The control panel on the sloping tail of an outdoor robot comes off for service and must keep rain and hose water out when refitted.

- Panel: flat, 330 × 166 mm, 3 mm thick, 6 mm corner radius.
- Opening beneath it: 286 × 122 mm, 5 mm corner radius, on the same middle.
- Ten M5 screws, 8 mm in from the panel's edge: four along each long side at x = ±52 and ±157 mm, and one in the middle of each short side.
- The screws enter closed-end rivet nuts, set in 7 mm holes through the hull's sheet. Their heads, 10 mm in diameter and 1 mm high, stand on the sheet. The panel comes to rest on these heads.
- Disinfectant splashes, sun, 0 to 40 °C.
- One per robot, 120 a year.

The nut heads fix the gap at 1 mm however hard the screws are tightened. The seal must fill that gap without holding the panel off, so it has to be soft: foam sheet 1.5 mm thick, squeezed by a third. The foam is closed-cell EPDM, which stands sun and disinfectant; open cells would let water through at so light a squeeze.

The frame follows the panel outside and the opening inside, which makes it 22 mm wide. Ten 10.6 mm holes clear the nut heads by 0.3 mm all round, so the foam never lies on a head and lifts the panel. Inside the holes a band of 8.7 mm runs unbroken round the opening. It is the real seal against water that creeps in between panel and sheet. Water that follows a screw can get round it: the nut's closed end stops what runs down the thread, but not what passes under the nut's head and through its 7 mm hole into the hull. The frame can't close that path, so all ten nuts must be set with sealant under their heads. Outside the holes 2.7 mm remains and keeps dirt off.

It is laser-cut in one piece, with no joint at the corners.

The part in build123d (millimetres):

```python
"""Rear gasket."""

import math
from build123d import *

CLEAR = {3: 3.4, 4: 4.5, 5: 5.5, 6: 6.6, 8: 9, 10: 11, 12: 12.5}  # holes for screws
RIVET_NUT = {5: (7, 10, 1, 16), 8: (11, 16, 1.5, 21)}  # hole, head, its height, depth as set
FOAM_SQUEEZE = 2 / 3
DECK_Z = 397
NOSE_Y = 465
TAIL_Y = -335
TOP_LINE = [(NOSE_Y, 250), (402, 296), (402, 319), (80, DECK_Z), (-190, DECK_Z), (TAIL_Y, 297)]
REAR = 4
COVER_W = 330
COVER_GAP = 5
COVER_RIM = 22
COVER_EDGE = 8
COVER_PITCH = 110
GASKET_T = RIVET_NUT[5][2] / FOAM_SQUEEZE  # a cover is screwed down on the rivet nuts' heads


def stretch(k):
    """The plane of the k-th stretch of the hull's top, y toward the nose, and its length."""
    a, b = Vector(0, *TOP_LINE[k]), Vector(0, *TOP_LINE[k + 1])
    return Plane((a + b) / 2, x_dir=(1, 0, 0), z_dir=(b - a).cross(Vector(1, 0, 0))), (b - a).length


def cover_size(k):
    return COVER_W, stretch(k)[1] - 2 * COVER_GAP


def cover_screws(k):
    """Evenly round the rim, COVER_PITCH apart at most."""
    wide, long = (size - 2 * COVER_EDGE for size in cover_size(k))
    m, n = (math.ceil(size / COVER_PITCH) for size in (wide, long))
    return [(wide * (i / m - 0.5), long * (j / n - 0.5)) for i in range(m + 1) for j in range(n + 1) if i in (0, m) or j in (0, n)]


def cover_outline(k, hole=CLEAR[5]):
    with BuildSketch() as outline:
        RectangleRounded(*cover_size(k), 6)
        with Locations(cover_screws(k)):
            Circle(hole / 2, mode=Mode.SUBTRACT)
    return outline.sketch


k = REAR

with BuildPart() as frame:
    extrude(cover_outline(k, RIVET_NUT[5][1] + 0.6), amount=GASKET_T)
    with BuildSketch():
        RectangleRounded(*(size - 2 * COVER_RIM for size in cover_size(k)), 5)
    extrude(amount=GASKET_T, mode=Mode.SUBTRACT)

result = frame.part
```
